Design the front cap of a submerged motor pod, which closes the barrel, guides the shaft's free end and carries the whole pod on a bulkhead. Lengths run from the barrel's front face. The barrel is 68 mm outside, with a mouth 61.4 mm wide for 6.4 mm, which then narrows over 1.6 mm to 60 mm; four M3 screws enter radially 4 mm behind the face, at 55°, 125°, 225° and 315°. A 10 x 26 x 8 mm bearing sits from 12 to 4 mm behind it and must slide, pushed aft by a 1.4 mm wave washer. The bulkhead has a round recess, 68.1 mm wide and 3.5 mm deep, with its floor 16 mm ahead. Three M4 screws come through it on a 23 mm radius at 20°, 160° and 270°, and an M16 x 1.5 cable gland 20 mm off the axis at 90°. The cables must stay dry. Thrust 160 N, torque 3.2 N m, salt water; 600 a year.

The hard part is room: the cables have to leave between the bearing and the barrel's seal. The bearing seat ends at 13 mm radius and the O-ring groove's floor is at 28 mm. A 10 mm hole at 20 mm radius fits between, with 2 mm of metal inside it and 3 mm outside. Ahead of it the hole opens into the M16 thread for the gland.

I turn the cap from 6061, with spigot and bearing seat in one chucking, and anodise it. The seat is 26.02 mm, a sliding fit, and deep enough for the wave washer ahead of the bearing.

On the spigot a 2.5 mm O-ring is squeezed by a fifth. At the front a 61 mm boss, 2 mm high, stands on the recess's floor and leaves a corner round it for a second O-ring, squeezed as much, so that the gland and the screws lie inside the seal. The three M4 threads are blind. The torque loads each screw with only 3.2 / 0.023 / 3 = 46 N.

The model, in build123d:

```python
"""Nose cap. Holds the floating bearing and the leads' gland, and seats in the mounting ring, the brief's bulkhead.

z runs forward, and the barrel's front face is at z = 230.
"""

import math
from build123d import *

PITCH = {3: 0.5, 4: 0.7, 5: 0.8, 8: 1.25, 16: 1.5}  # ISO metric threads
TAIL_X = 250
RING_FRONT = TAIL_X
RING_WEB = 7.5
RING_POCKET = 3.5
LEAD_R = 20
LEAD_HOLE = 10
POD_GLAND = 16
GLAND_THREAD = 10.5
POD_SCREW_R, POD_SCREW_ANGLES, POD_THREAD, FACE_SEAL = 23, (20, 160, 270), 9.2, 61  # the pod is screwed to the ring, on an O-ring, and clocked by its gland
POD_D = 68
POD_AFT = 108
POD_FRONT = 230
STATOR_D = 60
CAP_PLAY, CAP_SCREW_IN, CAP_THREAD, CAP_ANGLES = 0.06, 4, 7.5, (55, 125, 225, 315)
MOUTH_STEP = 0.7
MOUTH_L = 6.4
O_GROOVE_W = 3.15
O_GROOVE_DEEP = 2
NOSE_AFT, NOSE_FRONT, NOSE_GROOVE = 216, RING_FRONT - RING_WEB + RING_POCKET, 218.5
BEARING_D = 26
BEARING_W = 8
FRONT_BEARING_Z = 218
WAVE_H = 1.4


def turned(*profile):
    """A solid turned about Z from (radius, z) corners."""
    with BuildPart() as solid:
        with BuildSketch(Plane.XZ):
            Polygon(*profile, align=None)
        revolve(axis=Axis.Z)
    return solid.part


def band(inner, outer, z, wide):
    return turned((inner, z), (outer, z), (outer, z + wide), (inner, z + wide))


def drill_depth(d, deep):
    """How deep the core hole under a thread of that length is drilled."""
    return deep + 1.5 * PITCH[d] + 0.2


def tapped(d, deep):
    """The room of a blind tapped hole, down from z = 0."""
    core, floor = (d - PITCH[d]) / 2, -drill_depth(d, deep)
    return turned((0, 1), (d / 2, 1), (d / 2, -deep), (core, -deep), (core, floor), (0, floor - 0.6 * core))


def polar(radius, angle, up=0):
    return radius * math.cos(math.radians(angle)), up + radius * math.sin(math.radians(angle))


def radial(angle, z, radius, lean=0.0):
    """A place on a round wall, looking outward; lean: the wall's taper."""
    return Rot(0, 0, angle) * Pos(radius, 0, z) * Rot(0, 90 + lean, 0)


TAIL_SCREWS, NOSE_SCREWS = ([radial(a, z, POD_D / 2) for a in CAP_ANGLES] for z in (POD_AFT + CAP_SCREW_IN, POD_FRONT - CAP_SCREW_IN))
POD_SCREWS = [polar(POD_SCREW_R, a) for a in POD_SCREW_ANGLES]
NOSE_MOUTH = STATOR_D / 2 + MOUTH_STEP
STATOR_SEAT = STATOR_D / 2 + 0.02
NOSE_STEP = POD_FRONT - MOUTH_L
NOSE_R = NOSE_MOUTH - CAP_PLAY / 2
NOSE_NECK = STATOR_SEAT - CAP_PLAY
BEARING_R = BEARING_D / 2 + 0.005
NOSE_SPIGOT = [(NOSE_NECK - 0.5, NOSE_AFT), (NOSE_NECK, NOSE_AFT + 0.8), (NOSE_NECK, NOSE_STEP - 1), (NOSE_R, NOSE_STEP + 0.2), (NOSE_R, POD_FRONT), (POD_D / 2, POD_FRONT), (POD_D / 2, NOSE_FRONT - O_GROOVE_DEEP - 0.3)]
NOSE_END = [(FACE_SEAL / 2 - 0.3, NOSE_FRONT), (FACE_SEAL / 2, NOSE_FRONT - 0.3), (FACE_SEAL / 2, NOSE_FRONT - O_GROOVE_DEEP), (POD_D / 2 - 0.3, NOSE_FRONT - O_GROOVE_DEEP)]
WAVE_SEAT = FRONT_BEARING_Z + BEARING_W + WAVE_H
NOSE_INSIDE = [(BEARING_R + 0.5, NOSE_AFT), (BEARING_R + 0.005, NOSE_AFT + 1), (BEARING_R + 0.005, WAVE_SEAT), (10, WAVE_SEAT), (10, WAVE_SEAT + 1.6), (0, WAVE_SEAT + 1.6)]

blank, groove = turned(*NOSE_SPIGOT, *NOSE_END[::-1], (0, NOSE_FRONT), *NOSE_INSIDE[::-1]), band(STATOR_D / 2 - O_GROOVE_DEEP, POD_D, NOSE_GROOVE, O_GROOVE_W)
hole, mount, gland = tapped(3, CAP_THREAD), tapped(4, POD_THREAD), tapped(POD_GLAND, GLAND_THREAD)
with BuildPart() as cap:
    add(blank)
    add(groove, mode=Mode.SUBTRACT)
    with Locations(*[place * Pos(0, 0, NOSE_R - POD_D / 2) for place in NOSE_SCREWS]):
        add(hole, mode=Mode.SUBTRACT)
    with Locations(*[(*p, NOSE_FRONT) for p in POD_SCREWS]):
        add(mount, mode=Mode.SUBTRACT)
    with Locations((0, LEAD_R, NOSE_FRONT)):
        add(gland, mode=Mode.SUBTRACT)
        Hole(LEAD_HOLE / 2)

result = cap.part
```
